The tail of a backpack drone plugs into its nylon body before each flight, and this piece lines the hole: a 24.2 mm bore, 75.5 mm deep, to which it is bonded for good. Measured inward from the body's end face, the tail's 22 mm aluminium tube enters 68.5 mm, carries a 3 mm peg on top at 6 mm that stands 2 mm proud, runs in a groove 4.1 mm wide in the body and sets its angle, and is held by an M4 screw straight down through it at 36 mm; behind the tube's end sits a connector 22 mm across, its shoulder at 73.5 mm, with an 11.8 mm neck that points on into the body. A 6 g landing bends the joint with about 6 N·m, in rain and grit, and 60 are built a year.

The tube goes in and out every flight, often with grit on it, and would wear a nylon bore loose. A metal liner keeps the fit if its bore is hard. It is turned from 6061: 24 mm outside, 22.2 mm bore, so 0.9 mm of wall backed by the body. Bare 6061 galls on an aluminium tube and is scored by grit, so the fit would still wear loose; the liner is therefore hard anodised, 25 µm thick. Half of that grows out of each surface, so the bore is turned to 22.225 mm and measures 22.2 mm after coating. What wear is left falls mostly on the tube, which can be replaced, while the liner is bonded for good.

The 0.2 mm of clearance lets the tube slide in by hand, helped by a 0.4 mm chamfer. Over 70 mm of engagement, flange included, 6 N·m becomes a pair of forces near 90 N, which the bonded length spreads into the nylon.

A 26 mm flange, 1.5 mm thick, at the mouth keeps the liner from being pushed in. A keyway 3.1 mm wide, open at the mouth, takes the peg and sets the tail's angle. The screw passes 4.2 mm cross holes. The bore is 75 deep, and its 2 mm floor has a 12 mm hole for the connector's neck.

CAD program (CadQuery, mm):

```python
"""Boom socket: the liner for the tail's tube.

z points out of the body from the flange's outer face, so the body's end face is at z = -1.5; x points up.
BOOM_SCREW_X, BOOM_PEG_X and POD_END are places along the drone, counted forward; POD_END is the body's end face.
"""

import cadquery as cq

FAR = 1200  # beyond any piece
LEAD_IN = 0.4
SOCKET_D, SOCKET_BORE, SOCKET_DEPTH, SOCKET_FLOOR = 24, 22.2, 75, 2  # the bore is as hard anodised, 0.025 thick
SOCKET_FLANGE = (26, 1.5)
TAIL_SOCKET_NECK = 12
BOOM_SCREW_X = -336
BOOM_SCREW_HOLE = 4.2
BOOM_PEG_X = -366
BOOM_KEYWAY = 3.1
POD_ROWS = [
    (-372, 16, 107, 158, 128, 2.0, 2.0),
    (-366, 25, 103, 169, 135, 2.1, 2.0),
    (-355, 35, 97, 179, 140, 2.3, 2.0),
    (-335, 46, 86, 188, 142, 2.5, 2.1),
    (-300, 55, 67, 196, 138, 2.6, 2.4),
    (-262, 60, 49, 202, 132, 2.6, 2.6),
    (-170, 62, 48, 209, 128, 2.6, 2.6),
    (-70, 62, 48, 208, 128, 2.6, 2.6),
    (10, 60, 50, 202, 128, 2.5, 2.6),
    (75, 57, 58, 195, 129, 2.4, 2.5),
    (140, 50, 76, 186, 132, 2.3, 2.3),
    (180, 42, 87, 180, 135, 2.1, 2.1),
    (215, 32, 102, 171, 138, 2.0, 2.0),
    (240, 23, 116, 162, 139, 2.0, 2.0),
]
POD_END = POD_ROWS[0][0]

SOCKET_MOUTH = POD_END - SOCKET_FLANGE[1]
SOCKET_OUTSIDE = [(TAIL_SOCKET_NECK / 2, -SOCKET_DEPTH - SOCKET_FLOOR), (SOCKET_D / 2 - LEAD_IN, -SOCKET_DEPTH - SOCKET_FLOOR),
                  (SOCKET_D / 2, LEAD_IN - SOCKET_DEPTH - SOCKET_FLOOR), (SOCKET_D / 2, -SOCKET_FLANGE[1]),
                  (SOCKET_FLANGE[0] / 2, -SOCKET_FLANGE[1]), (SOCKET_FLANGE[0] / 2, 0)]
SOCKET_INSIDE = [(SOCKET_BORE / 2 + LEAD_IN, 0), (SOCKET_BORE / 2, -LEAD_IN), (SOCKET_BORE / 2, -SOCKET_DEPTH), (TAIL_SOCKET_NECK / 2, -SOCKET_DEPTH)]
KEYWAY_END = SOCKET_MOUTH - BOOM_PEG_X - 0.5

socket = cq.Workplane("XZ").polyline(SOCKET_OUTSIDE + SOCKET_INSIDE).close().revolve(360, (0, 0, 0), (0, 1, 0))

screw_hole = (
    cq.Workplane("YZ", origin=(0, 0, SOCKET_MOUTH - BOOM_SCREW_X))
    .circle(BOOM_SCREW_HOLE / 2)
    .extrude(FAR, both=True)
)
keyway = (
    cq.Workplane("XY", origin=(0, 0, KEYWAY_END))
    .box(FAR, BOOM_KEYWAY, -KEYWAY_END, centered=(False, True, False))
)
keyway_end = cq.Workplane("YZ", origin=(0, 0, KEYWAY_END)).circle(BOOM_KEYWAY / 2).extrude(FAR)

result = socket.cut(screw_hole).cut(keyway).cut(keyway_end)
```
